A satellite antenna stands on top of a show drone and needs a cover against dew, fingers and knocks in the crate. The cover must let through 1559 to 1606 MHz from every side of the sky. The antenna is a printed helix, and plastic that is uneven round it would spoil its tuning.

Heights are from the top of the antenna base's flange, on the antenna's axis:
- flange 26.8 mm across, of polycarbonate, with a ridge round its top that melts in an ultrasonic weld; inside it a spigot 24.2 mm across rises to 2.3 mm;
- the antenna's round board, 23.4 mm across, up to 3.3 mm;
- the helix, 19 mm across, up to 40.3 mm;
- the drone's height limit, at 47.8 mm.

The joint to the flange must be tight and is never opened. Crews screw the antenna on and off by gripping this cover. 5,000 a year.

The cover must be transparent to radio, tough and the same all round. Polycarbonate, injection moulded as a plain cup, does that. The gate is in the middle of the top, so the cup fills evenly and its rim stays clean.

The wall is 1.2 mm everywhere, with no ribs or bosses that would sit to one side of the helix. The foot is 26.8 mm across, flush with the flange, and its 24.4 mm bore slips over the spigot with 0.1 mm a side. The rim is flat for an ultrasonic weld to the flange.

The cup is 47.8 mm high, which leaves about 6 mm above the helix. Its sides lean 0.7°: enough to draw so deep a cup, yet there are still about 2 mm beside the helix at its top. The upper edge has a 5 mm radius, which sheds knocks and is kind to the hand.

CAD program (FreeCAD, mm):

```python
"""Radome. Heights here are from the soles of the drone's feet; the top of the flange is at 100.2."""

import math
import FreeCAD as App
import Part
from FreeCAD import Vector

THIN_WALL = 1.2
DRAFT = 1
SLOPE = math.tan(math.radians(DRAFT))
RADOME_D = 26.8
RADOME_Z = 99
RADOME_TOP = 148
RADOME_EDGE = 5


def profile(*corners):
    """A flat face in XZ through (radius, height), or (radius, height, rounding) for a round corner,
    to be revolved about Z."""
    points = [Vector(c[0], 0, c[1]) for c in corners]
    bends = []
    for i, corner in enumerate(corners):
        point = points[i]
        if len(corner) == 2:
            bends.append((point, None, point))
            continue
        radius = corner[2]
        back = (points[i - 1] - point).normalize()
        ahead = (points[(i + 1) % len(points)] - point).normalize()
        half = back.getAngle(ahead) / 2
        start = point + back * (radius / math.tan(half))
        end = point + ahead * (radius / math.tan(half))
        middle = point + (back + ahead).normalize() * (radius / math.sin(half) - radius)
        bends.append((start, middle, end))
    edges = []
    for i, (start, middle, end) in enumerate(bends):
        edges.append(Part.LineSegment(bends[i - 1][2], start).toShape())
        if middle is not None:
            edges.append(Part.Arc(start, middle, end).toShape())
    return Part.Face(Part.Wire(edges))


foot, low = RADOME_D / 2, RADOME_Z + THIN_WALL
top = foot - (RADOME_TOP - low) * SLOPE * 0.7
radome = profile((foot, low), (top, RADOME_TOP, RADOME_EDGE), (0, RADOME_TOP), (0, RADOME_TOP - THIN_WALL),
                 (top - THIN_WALL, RADOME_TOP - THIN_WALL, RADOME_EDGE - THIN_WALL),
                 (foot - THIN_WALL, low)).revolve(Vector(0, 0, 0), Vector(0, 0, 1), 360)

result = radome
Part.show(result)
```
